Please design the key cap for the control panel of a household robot. Three identical caps sit in a row, so we need 150,000 a year.

Take the panel's top face as zero. The panel is 1.8 mm thick with a 15.4 mm round hole for each key, and underneath there's free space 19 mm across around it. A tactile switch stands below on the hole's axis. Its plunger is 3.5 mm across, with its top 4.5 mm down. It clicks at 2.5 N and moves 0.5 mm. The switch's 6 × 6 mm body starts 5.8 mm down.

The cap must not fall out when the robot is turned over, must not rattle much, and should be easy to find with a fingertip. It should match the panel, which is painted grey. Expect damp fingers and dust.

A cap that can't fall out needs a shoulder wider than the hole, so it goes in from below. The 15 mm body leaves 0.2 all round in the hole. A 17.4 mm flange sits 0.3 under the panel; that gap is the play that keeps the cap from binding.

A central pin, 2.4 across at its tip, reaches down 4.5 mm and rests on the plunger. Pressing in the middle avoids tilting the switch. At full travel the skirt is still about 2 mm above the switch body.

The top stands 0.2 proud near its edge and falls to 0.1 in the centre, a slight dish that a finger can feel. Top and skirt are 1.5 and 1.3 thick.

It is ABS, injection moulded and painted like the panel. The gate is in the flange, where the panel hides its mark.

CAD program (build123d, mm):

```python
"""Button. The panel's top face, the brief's zero, lies at z = 80 here; z runs upward."""

from build123d import *

THIN = 1.8
TOP_Z = 80
BUTTON_D = 15
KEY_TOP_Z = 75.5
KEY_PLAY = 0.3


def outline(points, r=0):
    """A polygon with corners of radius r."""
    points = list(points)
    if sum(a[0] * b[1] - b[0] * a[1] for a, b in zip(points, points[1:] + points[:1])) < 0:
        points.reverse()
    face = Face(Wire.make_polygon([(*p, 0) for p in points]))
    return face.fillet_2d(r, face.vertices()) if r else face


def spun(profile, x=0, y=0, angles=(0, 360)):
    """A profile of (radius, z) points revolved about an upright axis."""
    solid = Solid.revolve(Plane.XZ * outline(profile), angles[1] - angles[0], Axis.Z)
    return solid.moved(Location((x, y, 0), (0, 0, angles[0])))


with BuildPart() as button:
    r, under = BUTTON_D / 2, TOP_Z - THIN - KEY_PLAY
    add(spun([(0, KEY_TOP_Z), (1.2, KEY_TOP_Z), (1.3, under + 0.7), (r - 1.3, under + 0.7), (r - 1.25, under - 1.1), (r + 1.2, under - 1.1), (r + 1.2, under),
              (r, under), (r - 0.05, TOP_Z - 0.1), (r - 0.5, TOP_Z + 0.2), (0, TOP_Z + 0.1)]))

result = button.part
```
